At each end of a robot's floor track, something solid must hold the rubber buffer that catches the carriage. Please design it; we need 400 a year.

Datum: the buffer's axis, where its steel plate meets your part. The buffer is 50 mm in diameter with an M10 stud 28 mm long. Its axis runs along the track, 51 mm above a 19 mm thick mild steel strip. The strip has four M12 threads right through, 18 mm to each side of the axis, 16 and 54 mm behind the buffer's plate. One edge of the strip is 32.8 mm from the axis; on the other side a rail seat begins at 32 mm.

The carriage meets the rubber with the edge of a plate, which lies 45 to 70 mm above the strip. The carriage brings 52 J, and its drive may still push with 4 kN while the rubber gives 15 mm. That makes a peak of about 15 kN. Indoors, with grinding dust.

The plate's edge covers more of the rubber above the buffer's axis than below it, so the push acts about 57 mm above the strip. The part must neither slide nor tip. A solid block does both jobs without a weld. I saw it from bright S235 flat bar, 63.5 × 76.2 mm, in 70 mm lengths. The width fits between strip edge and rail seat.

Four 13.5 mm holes run down through the full height for M12 × 90 screws, which leaves 13.8 mm of thread in the strip. At 40 kN each and a friction of 0.15 they hold 24 kN against sliding; the buffer brings 15. Tipping about the rear edge adds about 7.3 kN to each front screw (15 kN × 57 mm, shared by distance), well below that preload.

The M10 thread for the stud is 31 mm deep, so the stud cannot bottom. It passes between the screw holes with 6 mm of steel on each side. The block is then tumbled and painted.

The model, in build123d:

```python
"""Stop block. The origin lies on the strip, 51 mm below the buffer's axis, in the plane of the buffer's plate; y runs away from the buffer, z up."""

import math
from typing import NamedTuple
from build123d import *

class Holes(NamedTuple):
    """Like holes in the face that looks toward out at level. kind: through, ream, pin (reamed, blind), flat (blind, flat floor), tap (blind) or nut (tapped through). sink: diameter and height of a counterbore above that face."""
    out: str
    level: float
    spots: list
    d: float
    depth: float
    kind: str = "through"
    sink: tuple = None


class Seat(NamedTuple):
    """A round machined seat: its floor at level, height of metal above that, the diameter that is already open, and its lead-in if it is a fit."""
    out: str
    level: float
    at: tuple
    d: float
    height: float
    rough: float = 0
    lead: float = None


class Flat(NamedTuple):
    """A milled face at level over box (u0, v0, u1, v1), with the height of metal above it and the radius of its corners."""
    out: str
    level: float
    box: tuple
    height: float
    corner: float = 32


def polar(r, angle, at=(0, 0)):
    return at[0] + r * math.cos(math.radians(angle)), at[1] + r * math.sin(math.radians(angle))


def grid(us, vs):
    return [(u, v) for u in us for v in vs]


def oblong(u0, v0, u1, v1, r):
    return [(u0 + r, v0 + r, r), (u1 - r, v0 + r, r), (u1 - r, v1 - r, r), (u0 + r, v1 - r, r)]


MID = (0, 0)
PITCH = {3: 0.5, 4: 0.7, 5: 0.8, 6: 1, 8: 1.25, 10: 1.5, 12: 1.75, 16: 2}  # ISO coarse threads
CLEAR = {3: 3.4, 4: 4.5, 5: 5.5, 6: 6.6, 8: 9, 10: 11, 12: 13.5, 16: 18}  # ISO 273, medium; for M16 that gives 17.5
STOP_BLOCK = (63.5, 70, 76.2)
STOP_STUD = 28
STOP_LEVEL = 51
STOP_SPOTS = grid((-18, 18), (16, 54))
STOP_CUTS = [Holes("+z", STOP_BLOCK[2], STOP_SPOTS, CLEAR[12], STOP_BLOCK[2]), Holes("-y", 0, [(0, STOP_LEVEL)], 10, STOP_STUD + 3, "tap")]


def spot(axis, at, level):
    """The point at level along an axis, at a place across it."""
    u, v = at[:2]
    return Vector({"x": (level, u, v), "y": (u, level, v), "z": (u, v, level)}[axis[-1]])


def way(out):
    return spot(out, MID, -1 if out[0] == "-" else 1)


def on(out, at, level, turn=0):
    """The frame on a face that looks toward out; its x lies turn degrees from the first axis across."""
    return Plane(spot(out, at, level), spot(out, polar(1, turn), 0), way(out)).location


def outline_face(outline, axis="z", level=0):
    pairs = list(zip(outline, outline[1:] + outline[:1]))
    normals = [math.degrees(math.atan2(b[1] - a[1], b[0] - a[0]) - math.acos((a[2] - b[2]) / math.dist(a[:2], b[:2]))) for a, b in pairs]
    edges = []
    for (a, b), before, after in zip(pairs, normals[-1:] + normals, normals):
        swing = (after - before) % 360 - 360 * (a[2] < 0)
        if a[2]:
            edges.append(Edge.make_three_point_arc(*(spot(axis, polar(a[2], before + swing * k / 2, a), level) for k in range(3))))
        edges.append(Edge.make_line(spot(axis, polar(a[2], after, a), level), spot(axis, polar(b[2], after, b), level)))
    return Face(Wire(edges))


def pad(outline, axis, start, end, edge=0, draft=0):
    """An outline extruded along an axis, drafted toward its end and rounded there."""
    toward, face = spot(axis, MID, end - start).normalized(), outline_face(outline, axis, start)
    with BuildPart() as solid:
        extrude(face if face.normal_at().dot(toward) > 0 else -face, amount=abs(end - start))
        if draft:
            sides = [f for f in solid.faces() if abs(f.normal_at().dot(toward)) < 0.5]
            add(solid.solid().draft(sides, Plane(spot(axis, MID, start), z_dir=toward), draft), mode=Mode.REPLACE)
        if edge:
            fillet(solid.faces().sort_by(Axis((0, 0, 0), toward))[-1].edges(), edge)
    return solid.part


def corners(profile):
    """A turned profile as (radius, height), with its chamfers cut."""
    points, out = [Vector(p[0] / 2, p[1]) for p in profile], []
    for k, (p, here) in enumerate(zip(profile, points)):
        out += [here + (points[(k + step) % len(points)] - here).normalized() * p[2] for step in (-1, 1)] if len(p) > 2 else [here]
    return [(p.X, p.Y) for p in out]


def spun(profile, axis="z", at=MID, rounds=False):
    """A profile revolved about an axis. With rounds, its third numbers are radii."""
    across, along = spot(axis, (1, 0), 0), spot(axis, MID, 1)
    with BuildPart() as solid:
        with BuildSketch(Plane(spot(axis, at, 0), across, across.cross(along))) as half:
            Polygon(*corners([p[:2] for p in profile] if rounds else profile), align=None)
            for p in profile:
                if rounds and len(p) > 2:
                    fillet(half.vertices().sort_by_distance((p[0] / 2, p[1], 0))[0], p[2])
        revolve(axis=Axis(spot(axis, at, 0), along))
    return solid.part


def drill_depth(holes):
    """How deep the drill goes ahead of the tap or reamer in a blind hole."""
    return holes.depth + (1.5 if holes.kind == "pin" else 2.5 * PITCH[holes.d])


def cutters(cuts):
    """The room that faces, seats and holes take out of a piece."""
    out = []
    for cut in cuts:
        sense = -1 if cut.out[0] == "-" else 1
        if isinstance(cut, Flat):
            out.append(pad(oblong(*cut.box, cut.corner), cut.out, cut.level, cut.level + sense * (cut.height + 0.5)))
        elif isinstance(cut, Seat):
            lead = cut.lead or 0
            mouth = [(cut.d, cut.height - lead), (cut.d + 2 * lead + 0.4, cut.height + 0.2)] if lead else [(cut.d, cut.height + 0.2)]
            out.append(spun([(d, cut.level + sense * h) for d, h in [(0, 0), (cut.d, 0), *mouth, (0, cut.height + 0.2)]], cut.out, cut.at))
        else:
            top = [(0, cut.sink[1] + 0.5), (cut.sink[0], cut.sink[1] + 0.5), (cut.sink[0], 0), (cut.d, 0)] if cut.sink else [(0, 0.2), (cut.d, 0.2)]
            floor = -cut.depth - 0.2 * (cut.kind != "flat")
            end = [(cut.d, floor), (0, floor)]
            if cut.kind in ("tap", "pin"):
                core = round(cut.d - (0.2 if cut.kind == "pin" else PITCH[cut.d]) + 0.01, 1)
                end = [(cut.d, -cut.depth), (core, -cut.depth), (core, -drill_depth(cut)), (0, -drill_depth(cut) - 0.18 * core)]
            hole = spun(top + end)
            out += [on(cut.out, at, cut.level) * hole for at in cut.spots]
    return out


def machined(skin, rooms, cuts):
    """A blank or a casting's skin, less the rooms that cores leave, less what is machined away."""
    with BuildPart() as piece:
        add(skin)
        for room in rooms:
            add(room, mode=Mode.SUBTRACT)
        for cut in cuts:
            add(cutters([cut]), mode=Mode.SUBTRACT)
    return piece.part


def brick(x0, y0, z0, x1, y1, z1):
    return Solid.make_box(x1 - x0, y1 - y0, z1 - z0, Plane((x0, y0, z0)))


width, length, height = STOP_BLOCK

result = machined(brick(-width / 2, 0, 0, width / 2, length, height), [], STOP_CUTS)
```
